An air gripper has two spare hose ports on its front face, and each stays shut until a customer connects a hose there.
- Port: M7 × 1, with full thread 7 mm deep from the face. A cylinder lies behind it, so nothing may reach deeper.
- Seal: a flat polyamide ring, 7 inside, 11.8 outside and 0.5 thick, between the plug and the face.
- Pressure 8 bar, proof 12 bar. Tightening torque 2 N m.
- Customers remove it with whatever key is to hand, perhaps after years in coolant.
- 1,000 a year.

The stud is 6 mm long and the ring takes 0.5, so it ends 5.5 mm inside the port, 1.5 short of the thread's end. At 12 bar the air pushes on the ring's full 11.8 mm circle with about 130 N, which the short thread holds easily.

I turn the plug from free-cutting brass and nickel plate it against coolant. The head is a hexagon 11 across flats with its corners turned to 11.8, so it stays within the ring's edge. It is only 1.8 thick. A 3 mm hexagon socket gives a second way to turn it, and it runs 3 mm deep, past the head into the stud. Under the head the thread is relieved to 5.6 over 1.5 mm, so the head pulls flat onto the ring. About 1 mm of brass remains there round the socket's corners.

The model, in CadQuery:

```python
"""Port plug."""

import math
import cadquery as cq

DRILL_POINT = 140
LEAD = 0.3  # lead-in chamfer
PORT_M = 7
PLUG_AF = 11
PLUG_D = 11.8
PLUG_HEAD = 1.8
PLUG_KEY, PLUG_SOCKET, PLUG_PILOT, PLUG_MOUTH = 3, 3, 4, 4.2
PLUG_L, PLUG_RELIEF_D, PLUG_RELIEF_W = 6, 5.6, 1.5  # short as a fitting's stud, for the cylinder lies behind it


def point_length(d):
    return d / 2 / math.tan(math.radians(DRILL_POINT / 2))


def across_corners(af):
    return af / math.cos(math.radians(30))


head = (
    cq.Workplane("XY")
    .circle(PLUG_D / 2)
    .extrude(PLUG_HEAD)
    .faces(">Z")
    .edges()
    .chamfer(LEAD)
    .intersect(cq.Workplane("XY").polygon(6, across_corners(PLUG_AF)).extrude(PLUG_HEAD))
)

shank = (
    cq.Workplane("XY", origin=(0, 0, -PLUG_L))
    .circle(PORT_M / 2)
    .extrude(PLUG_L - PLUG_RELIEF_W)
    .faces("<Z")
    .edges()
    .chamfer((PORT_M - PLUG_RELIEF_D) / 2)
)
relief = cq.Workplane("XY").circle(PLUG_RELIEF_D / 2).extrude(-PLUG_RELIEF_W)

lead = (PLUG_MOUTH - PLUG_KEY) / 2
floor = PLUG_HEAD - PLUG_PILOT
pilot = (
    cq.Workplane("XZ")
    .polyline([
        (0, PLUG_HEAD),
        (PLUG_MOUTH / 2, PLUG_HEAD),
        (PLUG_KEY / 2, PLUG_HEAD - lead),
        (PLUG_KEY / 2, floor),
        (0, floor - point_length(PLUG_KEY)),
    ])
    .close()
    .revolve(360, (0, 0, 0), (0, 1, 0))
)
hexagon_socket = (
    cq.Workplane("XY", origin=(0, 0, PLUG_HEAD))
    .polygon(6, across_corners(PLUG_KEY))
    .extrude(-PLUG_SOCKET)
)

result = head.union(relief).union(shank).cut(pilot).cut(hexagon_socket)
```
